A drone's body has a thin plastic lower shell and a removable cover that meet at a level seam. At the nose and at the tail, something must hold the cover's edge to the lower shell with one screw.

- Both walls are 1.5 mm thick. Measured from the lower shell's top edge, its wall leans inward going down by 18 mm in 43 mm. The cover's wall leans inward going up by 1 mm in 18 mm.
- The cover's M3 screw enters square to its skin, 8.3 mm above that edge.
- The part is fixed permanently to the inside of the lower shell. The cover must drop over it from above.
- The cover comes off for service, so the thread must stand repeated use.
- The load is a share of a cover of about 0.5 kg on six such points, with vibration.
- 240 a year.

Two walls with different leans meet here, so the part needs two outer faces at an angle. Nylon powder printing gives that directly, and 240 a year doesn't pay for a mould.

The lower face follows the shell's wall for 15 mm and is 12 mm wide, about 180 mm² of bond. The upper face rises 13 mm above the seam and follows the cover with 0.1 mm to spare, so it also guides the cover's edge into line.

A thread cut in nylon would wear, so a 4 mm hole takes a brass M3 heat-set insert. The block is about 7 mm thick there, against an insert length of 4 mm, and the hole runs right through so that the screw's end has room. Below, the block thins to a 3 mm foot.

The part in CadQuery (millimetres):

```python
"""End tab. x points out of the body and z up; the lower shell's top edge lies at z = 9.7, and its outer skin there at x = 1."""

import cadquery as cq

INSERT_D = 4
WALL = 1.5
BODY_L = 290  # from the body's middle to its nose; the tail is as long
RIM_Z = 28
SEAM_Z = 10
BELLY_Z = -33.5
SEAM_GAP = 0.3
RIM_DRAFT = 1
BELLY = [(59, -273), (73, -244), (95, -224), (146, -195), (133, -114), (164, -30)]
CANOPY_SCREW_Z = 18
TAB_W = 12

RIM_LEAN = RIM_DRAFT / (RIM_Z - SEAM_Z)
TAB_SCREW = cq.Plane(
    origin=(RIM_LEAN * (RIM_Z - CANOPY_SCREW_Z), 0, CANOPY_SCREW_Z),
    xDir=(0, 1, 0),
    normal=(1, 0, RIM_LEAN),
)
belly_lean = (BODY_L + RIM_DRAFT + BELLY[0][1]) / (SEAM_Z - SEAM_GAP - BELLY_Z)

face, seam = RIM_DRAFT - WALL - 0.1, SEAM_Z - SEAM_GAP
foot = face - 14 * belly_lean
part = (
    cq.Workplane("XZ")
    .polyline([
        (face - 13 * RIM_LEAN, SEAM_Z + 13),
        (face - 7.5, SEAM_Z + 13),
        (min(face - 7.5, foot - 3), seam - 6),
        (foot - 3, seam - 14),
        (foot, seam - 14),
        (face, seam),
    ])
    .close()
    .extrude(TAB_W / 2, both=True)
    .cut(cq.Workplane(TAB_SCREW).circle(INSERT_D / 2).extrude(-10))
)

result = part
```
